A micro servo needs a cover over its gears that also mounts it; 500,000 a year, used in damp air. Datum: centre of the seam below, z up, mm. The case below is 23.2 x 12.2, with locating lugs 0.6 high at 5.17 radius about x = 5.5, and a locating bar of the same height from x = -10.37 to -9.17, y = -3.47 to 3.47. Four 1 mm tapping screws at (±10.2, ±4.7) reach z = 3.5. At x = 5.5 a 4.1 journal pushes sideways with 50 N; its 4.8 shoulder ends at z = 8.65. At x = -0.5 a 1.2 pin ends at z = 9.3 and pushes with 34 N; its gear, a pinion 3.78 across above z = 4.1, ends at z = 7.9. Wheels up to 10.03 across turn on both axes below z = 4.1, and one of 9.76 at x = 5.5 up to z = 7.9. The motor's pinion, 2.4 across at x = -6.1, ends at z = 1.0. The 9.76 wheel's nub, 36 degrees wide, 4.9 in radius and topping out at z = 8.6, must stop at ±95 degrees from +x, at 0.185 N m. The servo drops into a 23.6 x 12.5 cut-out with two 1.7 screws at 28. A 5.0 x 9.5 label, 0.2 thick, sits at the -x end.

Both upper bearings belong in one piece, so that a single mould core sets their 6.0 mm distance. ABS, injection moulded, carries them: the pin's 34 N on about 1 mm of parallel seat makes 28 MPa.

A drum about 12.1 mm across covers the output wheel with a wall of about 0.95 mm, and a smaller lobe covers the pin. A collar lengthens the 4.16 mm output bore from 1.0 to 1.3 mm. The pin's blind hole ends 0.25 mm under the turret's top, so a boss 0.7 mm high closes it safely.

Two lugs, 0.65 mm deep, hang from the ceiling and stop the nub. The tabs are 1.6 mm thick with 2.0 mm holes, and the mould parts at their underside. Pads under them bring the length to 23.5 mm, which centres the servo in its cut-out. The screws cut their thread in 0.8 mm pilot holes. The label lies in a recess 0.2 mm deep on a 9 degree slope.

CAD program (CadQuery, mm):

```python
"""Top cover."""

import cadquery as cq
from math import asin, cos, degrees, radians, sin, sqrt, tan

CASE_L, CASE_W, CORNER_R, EDGE_R = 23.2, 12.2, 0.5, 0.3
WALL = 1.0
END_WALL = 1.2
FLOOR = 1.0
DRAFT, SHUT_OFF, LEAD_IN, INNER_R = 0.5, 4, 0.3, 0.3
ROOM_L, ROOM_W = CASE_L - 2 * END_WALL, CASE_W - 2 * WALL
TAB_Z, TAB_T, TAB_SPAN, TAB_W, TAB_R, TAB_EDGE_R = 1.0, 1.6, 32.4, 11.0, 0.8, 0.2
TAB_HOLE_D, TAB_HOLE_PITCH, TAB_PAD = 2.0, 28.0, 0.15
ROOF_H, TURRET_H = 5.8, 9.7
KNEE_X, SLOPE, KNEE_R = -4.8, 9, 8.0
DRUM_D, LOBE_D, WAIST_R, LEDGE_H = CASE_W - 0.02, 6.2, 0.6, 7.6
COLLAR_D, COLLAR_H = 5.8, 0.3
PIN_BOSS_D, PIN_BOSS_H = 1.8, 0.7
RECESS_W, RECESS_DEPTH, RECESS_START, RECESS_END_R = 9.9, 0.2, 0.5, 0.7
CEILING_H = TURRET_H - WALL
SCREW_INSET = 1.4
SCREW_CLEAR_D, PILOT_D, PILOT_DEPTH = 1.1, 0.8, 4.1
POST, POST_R = 2.6, 1.5  # round the screws inside the case
SCREW_X, SCREW_Y = CASE_L / 2 - SCREW_INSET, CASE_W / 2 - SCREW_INSET
STAGES = [(0.2, 9, 47, 0.8), (0.25, 9, 39, 1.2), (0.3, 11, 29, 1.6), (0.4, 7, 23, 3.5)]
CENTRES = [module * (pinion + wheel) / 2 for module, pinion, wheel, _ in STAGES]
GEAR_ROOM_D, DRUM_WALL = 10.4, 0.95
JOURNAL_PLAY = 0.06
SEAT_PLAY = 0.02
END_PLAY = 0.05
OUTPUT_X = (CASE_L - CASE_W) / 2
PIN_X = OUTPUT_X - CENTRES[3]
PIN_D = 1.2
PIN_L = 12.0
PIN_SEAT_DEPTH = 2.7
THRUST_D, PIN_SOCKET_H = 2.0, 0.75
JOURNAL_D, SHOULDER_D = 4.1, 4.8
TRAVEL = 95
NUB_ANGLE = 36
STOP_H = 0.65
STOP_ANGLE = 28
STOP_GAP = 0.2


def from_below(z):
    """For a hole that is cored upward."""
    return cq.Workplane(cq.Plane((0, 0, z), (1, 0, 0), (0, 0, -1)))


def lean(height):
    """How far a drafted wall leans in over its height."""
    return height * tan(radians(DRAFT))


def polar(r, angle):
    return (r * cos(radians(angle)), r * sin(radians(angle)))


def rounded_rect(length, width, radius):
    return cq.Sketch().rect(length, width).vertices().fillet(radius).reset()


def sector(origin, inner_r, outer_r, start, end):
    middle = (start + end) / 2
    return (
        cq.Workplane(origin=origin)
        .moveTo(*polar(inner_r, start))
        .lineTo(*polar(outer_r, start))
        .threePointArc(polar(outer_r, middle), polar(outer_r, end))
        .lineTo(*polar(inner_r, end))
        .threePointArc(polar(inner_r, middle), polar(inner_r, start))
        .close()
    )


def slope_plane():
    """The label face: its origin under the knee, x uphill."""
    return cq.Plane((KNEE_X, 0, ROOF_H), (cos(radians(SLOPE)), 0, sin(radians(SLOPE))),
                    (-sin(radians(SLOPE)), 0, cos(radians(SLOPE))))


def roof_profile(flat_drop=0.0, slope_drop=0.0):
    """Side view of the top cover under its flat roof and its slope."""
    top, rise = ROOF_H - flat_drop, tan(radians(SLOPE))
    knee_x = KNEE_X + (slope_drop - flat_drop) / rise
    return (
        cq.Sketch()
        .polygon([(-CASE_L, -1), (CASE_L, -1), (CASE_L, top), (knee_x, top),
                  (-CASE_L, top - (CASE_L + knee_x) * rise), (-CASE_L, -1)])
        .vertices(cq.selectors.NearestToPointSelector((knee_x, top, 0)))
        .fillet(KNEE_R)
        .reset()
    )


def under_roof(profile):
    return cq.Workplane("XZ", origin=(0, CASE_W, 0)).placeSketch(profile).extrude(2 * CASE_W)


def turret_points(drum_d, lobe_d, waist_r, side):
    """From the drum to the lobe on one side: tangent point, start, middle and end of the waist, tangent point."""
    drum, lobe, span = cq.Vector(OUTPUT_X, 0), cq.Vector(PIN_X, 0), CENTRES[3]
    to_drum, to_lobe = drum_d / 2 + waist_r, lobe_d / 2 + waist_r
    along = (span ** 2 + to_lobe ** 2 - to_drum ** 2) / (2 * span)
    waist = lobe + cq.Vector(along, side * sqrt(to_lobe ** 2 - along ** 2))
    out = cq.Vector(*polar(1, side * (90 + degrees(asin((drum_d - lobe_d) / 2 / span)))))
    ways = [(centre - waist).normalized() for centre in (drum, lobe)]
    return [drum + out * (drum_d / 2), waist + ways[0] * waist_r, waist + (ways[0] + ways[1]).normalized() * waist_r,
            waist + ways[1] * waist_r, lobe + out * (lobe_d / 2)]


def turret_outline(z, drum_d, lobe_d, waist_r, front="waist"):
    """The drum over the output gear and the lobe over the last pinion; in front a "waist", a "blend" or a "straight"."""
    back, near = (turret_points(drum_d, lobe_d, waist_r, side) for side in (1, -1))
    ends = (near[1], near[3]) if front == "waist" else (near[0], near[4])
    outline = (
        cq.Workplane(origin=(0, 0, z))
        .moveTo(ends[0].x, ends[0].y)
        .threePointArc((OUTPUT_X + drum_d / 2, 0), back[1])
        .threePointArc(back[2], back[3])
        .threePointArc((PIN_X - lobe_d / 2, 0), ends[1])
    )
    if front == "waist":
        outline = outline.threePointArc(near[2], near[1])
    elif front == "blend":
        outline = outline.spline(near[::-1], tangents=[near[0] - near[4]] * 2)
    return outline.close()


def top_cover_turret():
    foot_z = ROOF_H - 2 * EDGE_R
    foot, top = ((DRUM_D - 2 * lean(z - TAB_Z), LOBE_D - 2 * lean(z - TAB_Z), WAIST_R + lean(z - TAB_Z)) for z in (foot_z, TURRET_H))
    # The waist is filled at the foot: in front the filling runs out upward, at the back it ends in a ledge.
    sections = [turret_outline(foot_z, *foot, "straight").val(), turret_outline(TURRET_H, *top, "blend").val()]
    turret = cq.Workplane(obj=cq.Solid.makeLoft(sections, True)).faces(">Z").edges().fillet(EDGE_R)
    drum, *_, lobe = turret_points(foot[0] - 0.04, foot[1] - 0.04, WAIST_R, 1)
    filling = (
        cq.Workplane(origin=(0, 0, foot_z))
        .polyline([(OUTPUT_X, 0), (drum.x, drum.y), (lobe.x, lobe.y), (PIN_X, 0)])
        .close()
        .extrude(LEDGE_H - foot_z, taper=DRAFT)
    )
    collar = (
        cq.Workplane("XZ", origin=(OUTPUT_X, 0, TURRET_H))
        .polyline([(0, 0), (COLLAR_D / 2, 0), (COLLAR_D / 2 - COLLAR_H, COLLAR_H), (0, COLLAR_H)])
        .close()
        .revolve(360, (0, 0), (0, 1))
        .faces(">Z").edges().fillet(2 * COLLAR_H)
    )
    pin_boss = (
        cq.Workplane(origin=(PIN_X, 0, TURRET_H))
        .circle(PIN_BOSS_D / 2)
        .extrude(PIN_BOSS_H)
        .faces(">Z").edges().fillet(EDGE_R)
    )
    return turret.union(filling).union(collar).union(pin_boss)


def top_cover_tabs():
    tabs = (
        cq.Workplane(origin=(0, 0, TAB_Z))
        .placeSketch(rounded_rect(TAB_SPAN, TAB_W, TAB_R))
        .extrude(TAB_T, taper=2 * DRAFT)
        .faces(">Z").edges().fillet(TAB_EDGE_R)
    )
    # A blend at the root of each tab
    root_x, root_z, root_w = CASE_L / 2 - lean(TAB_T), TAB_Z + TAB_T, TAB_W - CORNER_R
    hollows = (
        cq.Workplane("XZ", origin=(0, root_w / 2, root_z + TAB_EDGE_R))
        .rarray(2 * (root_x + TAB_EDGE_R - 0.01), 1, 2, 1)
        .circle(TAB_EDGE_R + 0.005)
        .extrude(root_w)
    )
    blend = (
        cq.Workplane("XZ", origin=(0, root_w / 2, root_z))
        .rect(2 * (root_x + TAB_EDGE_R), 2 * TAB_EDGE_R)
        .extrude(root_w)
        .cut(hollows)
    )
    # A low pad on the end wall under each tab centres the case in its cut-out.
    pad = cq.Workplane().placeSketch(rounded_rect(CASE_L + 2 * TAB_PAD, TAB_W, TAB_PAD / 2)).extrude(TAB_Z)
    holes = cq.Workplane().rarray(TAB_HOLE_PITCH, 1, 2, 1).circle(TAB_HOLE_D / 2).extrude(ROOF_H)
    return tabs.union(blend).union(pad).cut(holes)


def top_cover_skin():
    skin = (
        cq.Workplane()
        .placeSketch(rounded_rect(CASE_L + 2 * lean(TAB_Z), CASE_W + 2 * lean(TAB_Z), CORNER_R))
        .extrude(TURRET_H, taper=DRAFT)
        .intersect(under_roof(roof_profile()))
        .edges().filter(lambda e: e.BoundingBox().zmin > TAB_Z)
        .fillet(EDGE_R)
    )
    # The label's recess runs out over the low end in a rounder edge.
    end_x = -CASE_L / 2
    start = slope_plane().toWorldCoords((-RECESS_START, 0, -RECESS_DEPTH))
    end_z = start.z - (start.x - end_x) * tan(radians(SLOPE))
    recess = (
        cq.Workplane("XZ", origin=(0, RECESS_W / 2, 0))
        .polyline([(end_x, TAB_Z), (end_x, end_z), (start.x, start.z), (start.x + FLOOR * tan(radians(SHUT_OFF)), start.z + FLOOR),
                   (end_x - FLOOR, start.z + FLOOR), (end_x - FLOOR, TAB_Z)])
        .close()
        .extrude(RECESS_W)
        .edges(cq.selectors.NearestToPointSelector((end_x, 0, end_z)))
        .fillet(RECESS_END_R)
    )
    return (
        skin.cut(recess)
        .union(top_cover_turret())
        # Round the foot of the lobe on the flat roof
        .faces("|Z").filter(lambda f: abs(f.Center().z - ROOF_H) < 0.01)
        .edges("%CIRCLE").edges("<X")
        .fillet(EDGE_R)
        .union(top_cover_tabs())
    )


def gear_room():
    """The hollow of the top cover."""
    foot_z = ROOF_H - 2 * WALL
    turret = (
        turret_outline(foot_z, DRUM_D - 2 * DRUM_WALL - 2 * lean(foot_z - TAB_Z), LOBE_D - 2 * WALL, WAIST_R + WALL)
        .extrude(CEILING_H - foot_z, taper=DRAFT)
        .faces(">Z").edges().fillet(INNER_R)
    )
    # Squares that reach in from the four corners of the case, round on the inside
    post = rounded_rect(2 * POST, 2 * POST, POST_R)
    outline = (
        cq.Sketch()
        .push([((OUTPUT_X - ROOM_L / 2) / 2, 0)])
        .rect(OUTPUT_X + ROOM_L / 2, ROOM_W)
        .reset()
        .rarray(CASE_L, CASE_W, 2, 2)
        .each(lambda place: post.moved(place), mode="s")
        .reset()
        .push([(OUTPUT_X, 0), (PIN_X, 0)])
        .circle(GEAR_ROOM_D / 2)
        .reset()
        .clean()
    )
    thrust = cq.Workplane(origin=(PIN_X, 0, CEILING_H)).circle(THRUST_D / 2).extrude(-PIN_SOCKET_H)
    room = (
        cq.Workplane()
        .placeSketch(outline)
        .extrude(ROOF_H, taper=DRAFT)
        .intersect(under_roof(roof_profile(WALL, WALL + RECESS_DEPTH)))
        .union(turret)
        .cut(thrust)
    )
    # Two lugs under the ceiling stop the nub of the output gear.
    stop_at = TRAVEL + NUB_ANGLE / 2
    for start in (stop_at, -stop_at - STOP_ANGLE):
        lug = sector((OUTPUT_X, 0, CEILING_H), SHOULDER_D / 2 + STOP_GAP, DRUM_D / 2, start, start + STOP_ANGLE)
        room = room.cut(lug.extrude(-STOP_H))
    return room


bore_d, socket_d = JOURNAL_D + JOURNAL_PLAY, PIN_D + SEAT_PLAY
socket_z, pin_top = CEILING_H - PIN_SOCKET_H, PIN_L - PIN_SEAT_DEPTH
cover = top_cover_skin().cut(gear_room())
# The output's plain bearing, the upper seat of the gear pin, and the pilot holes, all from below
cover = (
    cover.copyWorkplane(from_below(CEILING_H))
    .pushPoints([(OUTPUT_X, 0)])
    .cskHole(bore_d, bore_d + 2 * LEAD_IN / 3, 90, WALL + COLLAR_H)
)
cover = (
    cover.copyWorkplane(from_below(socket_z))
    .pushPoints([(PIN_X, 0)])
    .cskHole(socket_d, socket_d + LEAD_IN, 60, pin_top + 3 * END_PLAY - socket_z)
)
cover = (
    cover.copyWorkplane(from_below(0))
    .rarray(2 * SCREW_X, 2 * SCREW_Y, 2, 2)
    .cskHole(PILOT_D, SCREW_CLEAR_D, 60, PILOT_DEPTH)
)

result = cover
```
